Oil mist is taken out of compressed helium by a round filter element, through which the gas flows from the core outward. We need the element's outer wall.

- It stands between two steel discs, 82 mm across and 120 mm apart, and joins them. It must be able to carry the lower disc and the filling, under 1 kg with oil.
- Inside it lies a sleeve of glass wool, 74 mm outside, which it must keep in shape.
- A felt ring 3.5 mm high seals the wool at each end. Gas must not get out through the felt.
- Gas leaves all round, at 0.45 l/s, slowly enough for the gathered oil to run down instead of being carried off.
- The vessel round it has a bore of 102 mm, and the gas rises in the space between.
- It is surrounded by helium and compressor oil, with the same pressure on both sides.
- 300 a year are made.

With equal pressure inside and out, this wall only holds wool in shape and carries a light weight. Sheet of 0.8 mm is enough. I choose DC01, which rolls easily and can be welded to the discs. The holes are laser-cut in the flat blank; it is then rolled to 76 mm outside and its seam welded.

The bore is 74.4 mm, so the wool slips in and is supported all round. Outside, 13 mm remains to the vessel for the rising gas.

There are 112 holes of 5 mm, in eight rows of 14. Together they open 2200 mm², so the gas leaves at about 0.2 m/s (0.45 l/s / 2200 mm²).

The outermost rows begin 8.5 mm from the ends. That is 5 mm beyond the felt, so gas has to pass through wool to reach a hole. The seam runs midway between two columns of holes, with 6 mm of plain sheet on each side for the weld.

CAD program (CadQuery, mm):

```python
"""Element sleeve."""

import cadquery as cq

ELEMENT_H = 120
SLEEVE_D = 76
PERFORATED_T = 0.8
PERFORATION = 5
PERFORATION_PITCH = 14
SLEEVE_HOLES = 14


def perforations(d, holes):
    """A column of pins for each angle; the welded seam runs between them, at 0."""
    rows = ELEMENT_H // PERFORATION_PITCH
    column = (
        cq.Workplane("YZ", origin=(d / 2, 0, ELEMENT_H / 2))
        .rarray(1, PERFORATION_PITCH, 1, rows)
        .circle(PERFORATION / 2)
        .extrude(2, both=True)
    )
    return [column.rotate((0, 0, 0), (0, 0, 1), (k + 0.5) * 360 / holes) for k in range(holes)]


d = SLEEVE_D
holes = SLEEVE_HOLES

tube = cq.Workplane("XY").circle(d / 2).circle(d / 2 - PERFORATED_T).extrude(ELEMENT_H)
for column in perforations(d, holes):
    tube = tube.cut(column)

result = tube
```
